- A child presses this round button in the middle of a toy robot's belly; it works a switch on the circuit board behind.
- Datum: the rear face of the belly's guide, on the button's axis.
- The guide is a round hole of 12.8 mm, running 6.8 mm forward from the datum to the belly's skin and narrowing slightly on the way.
- The switch's plunger is 3.5 mm across. Its tip stands 2.55 mm behind the datum, moves 0.25 mm, needs 1.6 N and returns by itself.
- Tolerances must never hold the switch down.
- Four other buttons surround this one, starting 8 mm from its axis.
- It goes in from behind before the board, and must not come out at the front.
- Yearly need: 100,000.

I need a button that slides freely, cannot fall out and leaves the switch alone until it is pressed. A hollow blue ABS moulding does all three.

The barrel is 12.4 mm at the back and tapers by 0.6 degrees a side toward the face, like its hole, which leaves about 0.2 mm all round. A 14.4 mm flange, 1 mm thick, rests against the guide's rear face. It overlaps the hole by 0.8 mm a side and stays inside the neighbours' 8 mm.

A 2.4 mm stem ends 0.35 mm short of the plunger. With the switch's 0.25 mm, the travel is 0.6 mm, and the switch itself is the return spring.

The side wall is 1.1 mm. The face stands about 4.5 mm proud of the belly, with a 1.5 mm round on its edge and a dish 7.7 mm wide and 0.4 mm deep for the fingertip.

CAD program (build123d, mm):

```python
"""Key centre, drawn where it sits in the robot: its face looks to -y, and the datum is the point (0, -30, 99.3)."""

import math
from build123d import *

PIN_DRAFT = 0.7
PAD_Z = 99.3
KEY_CENTRE_D, KEY_FACE_Y = 12.4, -41
KEY_SEAT_Y, KEY_STEM_Y, KEY_WALL = -30, -27.8, 1.1


def rod(start, end, d, draft=0.0):
    """A round pin of diameter d at its start, which widens by the draft toward its end."""
    way = Vector(end) - Vector(start)
    plane = Plane(start, z_dir=way)
    return Solid.make_cone(d / 2, d / 2 + way.length * math.tan(math.radians(draft)), way.length, plane) if draft else Solid.make_cylinder(d / 2, way.length, plane)


def rod_y(x, z, y0, y1, d, draft=0.0):
    return rod((x, y0, z), (x, y1, z), d, draft)


with BuildPart() as cap:
    add(rod_y(0, PAD_Z, KEY_SEAT_Y + 1, KEY_FACE_Y - 0.3, KEY_CENTRE_D, -0.6))
    fillet(cap.edges().sort_by(Axis.Y)[0], 1.5)
    add(rod_y(0, PAD_Z, KEY_SEAT_Y, KEY_SEAT_Y + 1, KEY_CENTRE_D + 2))
    add(rod_y(0, PAD_Z, KEY_SEAT_Y + 2, KEY_FACE_Y + 1.3, KEY_CENTRE_D - 2 * KEY_WALL, -0.6), mode=Mode.SUBTRACT)
    add(rod_y(0, PAD_Z, KEY_STEM_Y, KEY_FACE_Y + 0.5, 2.4, PIN_DRAFT))
    add(rod_y(0, PAD_Z, KEY_FACE_Y + 0.1, KEY_FACE_Y - 0.5, 7, 40), mode=Mode.SUBTRACT)  # dished for a fingertip

result = cap.part
```
